A glue valve is taken off for cleaning, and its tip must then return to the same place within 0.1 mm. This piece joins it to the machine's vertical slide. Datum: the valve's centre line and underside.
- Valve: 30 x 30 x 105 mm. Its rear face has M3 threads, 6 deep, at x = ±11.5, z = 12 and 76.
- Slide plate: 8 thick, its front 12 mm behind the valve; M4 threads at x = ±21, z = 29.
- Both have a 4.02 hole at x = -11, z = 30, and a 4.02 slot, upright, at x = -11, z = 88. Those in the valve are 5 deep.
- The tip is 47 below the datum.
- Removal from the front, with one key, while the slide stays in place.
- Load: the valve's weight and pushes by hand, 30 N.
- Glue and solvent. 400 a year.

The gap sets the thickness at 12 mm. With only 30 N to carry, phenolic laminate is strong enough, and it is milled in two set-ups.

The outline is an upright 32 wide and 95 high behind the valve, with ears 54 wide at its foot. The ears bring two M4 screws out beside the valve, where a key reaches them from the front. The four M3 screws that hold the valve go in from behind, with heads sunk 7 deep, so they don't touch the slide plate. For cleaning, valve and mount come off together.

Screws alone would let the valve shift in their clearance. Two 4 mm dowels, 20 long, are pressed through the mount and stand out 4 mm on both sides, into valve and plate. They are 58 mm apart with 0.02 mm of play, so the tip, 77 mm below the lower one, returns within about 0.07 mm sideways.

The model, in CadQuery:

```python
"""Valve mount."""

import cadquery as cq

CLEAR = {3: 3.4, 4: 4.5, 5: 5.5, 6: 6.6}  # ISO 273 clearance holes
CAP_HEAD = {3: 5.5, 4: 7, 5: 8.5, 6: 10}  # ISO 4762
SLIDE_Y = 52
VALVE_Y = 25
VALVE_S = 30
VALVE_SCREWS = [(s * 11.5, z) for s in (-1, 1) for z in (12, 76)]
MOUNT_EARS, MOUNT_L, MOUNT_SCREWS = (54, 40), 95, [(-21, 29), (21, 29)]
MOUNT_DOWELS = [(-11, 30), (-11, 88)]
MOUNT_PRESS = 3.98

rear = SLIDE_Y - VALVE_Y
ear_x, ear_z = MOUNT_EARS[0] / 2, MOUNT_EARS[1]
body_x = VALVE_S / 2 + 1
outline = [
    (-ear_x, 0),
    (ear_x, 0),
    (ear_x, ear_z),
    (body_x, ear_z),
    (body_x, MOUNT_L),
    (-body_x, MOUNT_L),
    (-body_x, ear_z),
    (-ear_x, ear_z),
]

result = (
    cq.Workplane("XZ", origin=(0, rear, 0))
    .polyline(outline)
    .close()
    .extrude(rear - VALVE_S / 2)
    .edges("|Y")
    .fillet(3.5)
    .pushPoints(VALVE_SCREWS)
    .circle(CLEAR[3] / 2)
    .cutThruAll()
    .pushPoints(VALVE_SCREWS)
    .circle((CAP_HEAD[3] + 0.5) / 2)
    .cutBlind(7)
    .pushPoints(MOUNT_SCREWS)
    .circle(CLEAR[4] / 2)
    .cutThruAll()
    .pushPoints(MOUNT_DOWELS)
    .circle(MOUNT_PRESS / 2)
    .cutThruAll()
)
```
